Where a dispenser's outlet tube enters the valve body, the joint has to seal at 2 bar and hold the tube against a 13 N pull when the user takes off the cap at its far end. Staff undo it by hand for rinsing.

The tube is FEP, 5 mm outside with a 1 mm wall. It passes into a nipple whose mouth, the datum, opens in a cone: 8.4 mm wide at the mouth and 5.4 mm at a depth of 4.5 mm. A nut on the nipple's outside pushes toward it with a flat face, which has a 5.2 mm hole for the tube. The face can be screwed right up to the mouth.

Your part goes between these three. It is wetted by water, ethanol, bleach and dilute acids. Yearly number: 8,000.

A small wedge ring turns the nut's push into a grip on the tube and a seal on the cone at once. ETFE resists the liquids, and it is soft enough to close on the tube yet firm enough to be pushed.

Its outside follows the nipple's cone, from 8.4 mm down to 6.6 mm over 2.7 mm. The cone in the nipple is 4.5 mm long, so 1.8 mm stay free ahead of the ring and it can be driven further as the plastics creep. Each 0.1 mm of advance closes it by 0.07 mm in diameter.

The bore is 4.9 mm, 0.1 mm tight on the tube, so the ring stays where it is put until the nut takes over and supplies most of the grip.

Behind the cone a plain 1.5 mm collar keeps the nut's face clear of the nipple, so the push always goes into the wedge. The mould parts at that collar, off the sealing cone.

The model, in CadQuery:

```python
"""Ferrule. The nut wedges it between nipple and tube.

Origin on the face that the nut pushes; Z runs into the nipple, whose mouth is at Z = 1.5.
"""

import cadquery as cq

TIGHT = 0.1
NIPPLE_X = -60
NUT_X = -61.5
FERRULE_CONE = (5.4, 8.4, 4.5)
SPOUT_TUBE = (5, 1)

(small, large, cone), back, bore = FERRULE_CONE, NIPPLE_X - NUT_X, (SPOUT_TUBE[0] - TIGHT) / 2
ferrule = (
    cq.Workplane("XZ")
    .polyline([
        (bore, 0),
        (large / 2, 0),
        (large / 2, back),
        ((0.6 * small + 0.4 * large) / 2, back + 0.6 * cone),
        (bore, back + 0.6 * cone),
    ])
    .close()
    .revolve(360, (0, 0, 0), (0, 1, 0))
)

result = ferrule
```
